Job: back up a timing belt where it is clamped to a sliding carriage. The carriage has a flat face; take that as datum. The belt is 10 mm wide and runs parallel to the face, with its smooth back 5 mm away. A toothed jaw, 49 x 23 mm, presses both belt ends toward the face over 48 mm of length. Four M3 screws pass from the jaw through to the carriage, at ±9 mm along the belt and ±7.5 mm across it, measured from the jaw's centre. The belt drives the carriage with 110 N at most. Dust and dew reach the place. Your part fills the space between belt and carriage, and must not let the belt's back bow. Thirty a year.

This is a spacer under pressure, so a flat plate does it. The 5 mm gap sets its thickness, and 5052-H32 sheet comes in that size. It is laser-cut and the screw holes are drilled.

The outline is 49 x 23 mm, the same as the jaw, so the belt is backed over the full 48 mm that is clamped. The corners are rounded to 2 mm.

The four holes are 3.4 mm, clearance for M3. Their inner edges lie 7.5 − 1.7 = 5.8 mm from the belt's centre line, 0.8 mm clear of its edge. Outside them, 2.3 mm of metal remains. The plate is the same either way round and either face up, so it can't be fitted wrongly.

The part in build123d (millimetres):

```python
"""Belt pad."""

from functools import cache
from build123d import *

CLEAR = {3: 3.4, 4: 4.5, 5: 5.5, 6: 6.6, 8: 9}  # clearance holes
CLAMP_PAD = 5
CLAMP_LENGTH = 49
CLAMP_WIDTH = 23
CLAMP_HOLES = [(a * 9, b * 7.5) for a in (-1, 1) for b in (-1, 1)]
YOKE_R = 2


def holes(points, d, plane=Plane.XY):
    """Through holes, square to a plane."""
    with Locations(*[plane.location * Pos(*p) for p in points]):
        Cylinder(d / 2, 1500, mode=Mode.SUBTRACT)


@cache
def make_belt_pad():
    with BuildPart() as piece:
        with BuildSketch():
            RectangleRounded(CLAMP_LENGTH, CLAMP_WIDTH, YOKE_R)
        extrude(amount=CLAMP_PAD)
        holes(CLAMP_HOLES, CLEAR[3])
    return piece.part


result = make_belt_pad()
```
